A plastic guide for the sliding stem of a vacuum switch has to be held down, and kept from turning, in a round well in the switch's stainless end cap. The well is 50.1 mm in diameter and 9 deep, with a 1.6 mm radius round its floor. Above that floor, the guide's flat face stands at 14.7 mm. Four lugs at 90 degrees, 5.9 mm wide, reach out to 24.9 mm from the axis between 2.1 and 6.1 mm. Six oil vents in the face lie within a 35 mm circle and must stay open, as must the view of the stem. The twist can reach 20 N m, and the stem can pull the guide outward with 160 N. The stem carries 1,250 A of alternating current. The retainer is fitted to the finished bottle, which can't be heated again as a whole. Output is 20,000 a year.

A shallow cup over the guide does both jobs. It is 304L, 0.8 mm thick: it welds to the cap with a few local laser tacks, and being non-magnetic it is hardly heated by the stem's current. One draw forms it; piercing and trimming cut the hole and notches.

The 50 mm outside fits the well with 0.1 of play. The cup is 13.4 mm high, so with its face on the guide the rim hangs 2.1 mm above the well's floor. That is 0.5 clear of the corner radius, and the cup always presses on the guide instead of bottoming first.

Four notches in the rim, 6 mm wide and 4.5 high, take the lugs with 0.1 of play in width and 0.5 above them. The 36 mm hole clears the vents and leaves the stem in view.

CAD program (build123d, mm):

```python
"""Guide retainer. Lies on its face. The notches in its rim hold the guide against turning."""

from build123d import *

CAP_R = 2.4
WELL_DEPTH = 9
RETAINER_D, RETAINER_HOLE, RETAINER_PROUD, RETAINER_R = 50, 36, 6.5, 2
CAP_T = 0.8
RIM_CLEAR = 0.5  # under the retainer's rim, so that it always bears on the guide
NOTCH_W, NOTCH_H, NOTCH_R = 6, 4.5, 0.5  # four in that rim, for the guide's lugs
RETAINER_H = RETAINER_PROUD + WELL_DEPTH - (CAP_R - CAP_T) - RIM_CLEAR
UP = (Align.CENTER, Align.CENTER, Align.MIN)


def cup(d, height, t, radius, hole):
    """A drawn cup that stands on its pierced floor."""
    with BuildPart() as part:
        Cylinder(d / 2, height, align=UP)
        fillet(part.faces().sort_by(Axis.Z)[0].edges(), radius)
        offset(amount=-t, openings=part.faces().sort_by(Axis.Z)[-1])
        Hole(hole / 2)
    return part.part


with BuildPart() as part:
    add(cup(RETAINER_D, RETAINER_H, CAP_T, RETAINER_R, RETAINER_HOLE))
    with BuildSketch(Plane.XZ, Plane.YZ):
        with Locations((0, RETAINER_H)):
            RectangleRounded(NOTCH_W, 2 * NOTCH_H, NOTCH_R)
    extrude(amount=RETAINER_D, both=True, mode=Mode.SUBTRACT)

result = part.part
```
